This part is the air chamber of a hand pipette and joins the tip shaft to the body. Heights count from its lower end.

- Shaft, from below: M5 × 0.5 thread to 11.1 mm, then a 3.7 mm nose to 15.6 mm. Its O-ring, 0.8 mm cord on a 2.5 mm root, sits at 14.3 mm.
- Piston, from above: 2.54 mm across; its end moves between 30 and 16.5 mm.
- Piston O-ring, 2.5 × 1 mm, centred at 32 mm. A bush with an 8 mm flange holds it down from 33.7 mm.
- Body: M12 × 1 coupling over the top 8 mm; the barrel's face meets the top at 37.5 mm.
- A moving sleeve leaves 9 mm of diameter at the lower end and 14 mm from 12 mm up.
- Load: 30 N upward and 10 N sideways, 77 mm below the lower end.
- Water and ethanol vapour; steam at 121 °C.
- Unscrews by hand for cleaning.
- 20,000 a year.

Vapour and steam rule out most cheap plastics; PVDF stands both and moulds well. Two mould halves form the outside and pins form the bores. The seal bores and shaft thread are then finished on a lathe, because draft would vary the squeeze.

The shaft's O-ring sits in a 3.8 mm bore: a 0.65 mm gap squeezes its 0.8 mm cord by 19%. The piston's gland is 4.25 mm, for about 15%. Both have a tapered lead-in so that assembly does not cut the rings. Between them the chamber is 2.9 mm or wider, except for the last 1 mm under the gland, where a 2.7 mm hole leaves a shelf for the O-ring.

The side load is worst at the top of the 7.4 mm neck: 10 N × 84 mm over a section modulus of 31.5 mm³ gives 27 MPa, about half of yield, without counting the shaft's stub inside. Above the neck, six grooves take the outside from 11.2 to 9 mm and thin the wall from about 4 to 3 mm, which reduces sink.

The part in CadQuery (millimetres):

```python
"""Cylinder. The chamber that the piston works in, with the gland above it and the shaft's thread below; both O-rings have a lead-in."""

from math import radians, tan
import cadquery as cq

DRAFT = 0.6  # degrees, on cores and along every pull
SLOPE = tan(radians(DRAFT))
STUB_D = 5
STUB_PITCH = 0.5
CYLINDER_L = 37.5
NECK_D = 7.4
NECK_L = 7
CORE_D = 9
SWELL_L = 12
RIB_D, RIB_T, RIB_PITCH, RIBS = 11.2, 1.1, 2.5, 7
UNION_D = 12
UNION_L = 8
TAP_L, TAP_DRILL_L, NOSE_BORE, NOSE_BORE_L, NOSE_LEAD_IN = 11.9, 12.7, 3.8, 16, 0.9
CHAMBER_D, GLAND_Z, BUSH_Z = 2.9, 31.4, 33.7
GLAND_D = 4.25
GLAND_LEAD_IN = 0.7
GUIDE_D = 2.7
WELL_D = 8.5


def revolved(*outline):
    """The solid of an outline of (radius, z) about the axis."""
    return cq.Workplane("XZ").polyline(outline).close().revolve(360, (0, 0, 0), (0, 1, 0))


gap, core, union = RIB_PITCH - RIB_T, (STUB_D - STUB_PITCH) / 2, CYLINDER_L - UNION_L
chamber_top = GLAND_Z - 1

body = revolved(
    (0, 0),
    (NECK_D / 2, 0),
    (NECK_D / 2, NECK_L),
    (RIB_D / 2 - 0.6, SWELL_L - 0.1),
    (RIB_D / 2, SWELL_L),
    (RIB_D / 2, union),
    (UNION_D / 2, union),
    (UNION_D / 2, CYLINDER_L),
    (0, CYLINDER_L),
)

grooves = (
    cq.Workplane("XZ")
    .pushPoints([(RIB_D / 2, SWELL_L + k * RIB_PITCH - gap / 2) for k in range(1, RIBS)])
    .slot2D(RIB_D - CORE_D, gap)
    .revolve(360, (0, 0, 0), (0, 1, 0))
)

# thread, nose bore, chamber, guide, gland and well, from the bottom up
bore = revolved(
    (0, 0),
    (STUB_D / 2, 0),
    (STUB_D / 2, TAP_L),
    (core, TAP_L),
    (core, TAP_DRILL_L),
    (NOSE_BORE / 2, TAP_DRILL_L + NOSE_LEAD_IN),
    (NOSE_BORE / 2, NOSE_BORE_L),
    (CHAMBER_D / 2 + SLOPE * (chamber_top - NOSE_BORE_L), NOSE_BORE_L),
    (CHAMBER_D / 2, chamber_top),
    (GUIDE_D / 2, chamber_top),
    (GUIDE_D / 2, GLAND_Z),
    (GLAND_D / 2, GLAND_Z),
    (GLAND_D / 2, BUSH_Z - GLAND_LEAD_IN),
    (GLAND_D / 2 + 0.25, BUSH_Z),
    ((WELL_D - 0.2) / 2, BUSH_Z),
    ((WELL_D - 0.2) / 2 + SLOPE * (CYLINDER_L - BUSH_Z), CYLINDER_L),
    (0, CYLINDER_L),
)

result = body.cut(grooves).cut(bore)
```
